Design the clear front of a battery wall light, which must spread the light of two bright bands, each 7 x 51 mm, centred 16.75 mm either side of the middle. Heights run from the reflector face that it lies on. That face has a raised edge 0.8 mm high and 53.6 x 91.6 mm outside. The surrounding frame has a 57 x 95 mm window with 1.2 mm corners; its underside is at 1.2 mm and its front at 2.7 mm, and there is room for 60.4 x 98.4 mm beneath it. A switch collar, 15.6 x 22.6 mm, passes through the centre. People will wipe the lens and may press on it with 50 N. We need 300,000 a year for indoor use.

Clear polystyrene suits an indoor lens and takes fine detail from a mould. The prisms are on the inside, where they collect no dirt, and the front stays smooth for wiping. Two crossed sets of V-grooves, 1 mm apart and 0.3 mm deep, leave a grid of small pyramids that breaks up the two bands.

A 60 x 98 x 1.2 mm flange fits under the frame. The middle steps up to 2.7 mm, flush with the front, and leaves 0.2 mm round the window. The 54 x 92 mm recess behind it clears the reflector's raised edge by 0.2 mm at the sides, so that edge centres the lens.

At least 1.5 mm of plastic remains over the prisms. Under a hard press the lens can bend 0.9 mm before its prisms meet the reflector, which then shares the load. The central opening is 15.9 x 22.9 mm. The mould's gate is on the flange, out of sight.

CAD program (CadQuery, mm):

```python
"""Lens."""

import cadquery as cq

DEPTH = 20
RIM = 1.5
EDGE_R = 0.5
FINE_R = 0.3
WINDOW_W, WINDOW_L, WINDOW_R = 57, 95, 1.2
FLOOR = 1.5
THIN = 1.2
DRAFT = 1
PLAY = 0.2
FIELD_W, FIELD_L, PRISM, PRISM_H = 54, 92, 1, 0.3
FLANGE = (WINDOW_W + 2 * RIM, WINDOW_L + 2 * RIM, WINDOW_R + RIM)
MIRROR_Z = DEPTH - FLOOR - THIN
COLLAR_W = 15.5
COLLAR_L = 22.5


def block(w, l, r, z0, z1, draft=DRAFT):
    """A drafted pad or pocket, w x l with corners r at z0, that narrows toward z1."""
    outline = cq.Sketch().rect(w, l).vertices().fillet(r)
    return cq.Workplane("XY", origin=(0, 0, z0)).placeSketch(outline).extrude(z1 - z0, taper=draft)


top = DEPTH - MIRROR_Z
lens = (
    block(*FLANGE, 0, THIN)
    .union(block(WINDOW_W - 2 * PLAY, WINDOW_L - 2 * PLAY, WINDOW_R - PLAY, THIN, top))
    .faces(">Z")
    .edges()
    .fillet(FINE_R)
    .cut(block(COLLAR_W + 2 * PLAY, COLLAR_L + 2 * PLAY, EDGE_R, 0, top, draft=0))
)

# two crossed sets of V-grooves leave a grid of pyramids on the inner face
for plane, across, along in (("XZ", FIELD_W, FIELD_L), ("YZ", FIELD_L, FIELD_W)):
    teeth = [((across - k * PRISM) / 2, THIN - k % 2 * PRISM_H) for k in range(2 * across // PRISM + 1)]
    grooves = (
        cq.Workplane(plane)
        .workplane(offset=-along / 2)
        .polyline([*teeth, (-across / 2, 0), (across / 2, 0)])
        .close()
        .extrude(along)
    )
    lens = lens.cut(grooves)

result = lens
```
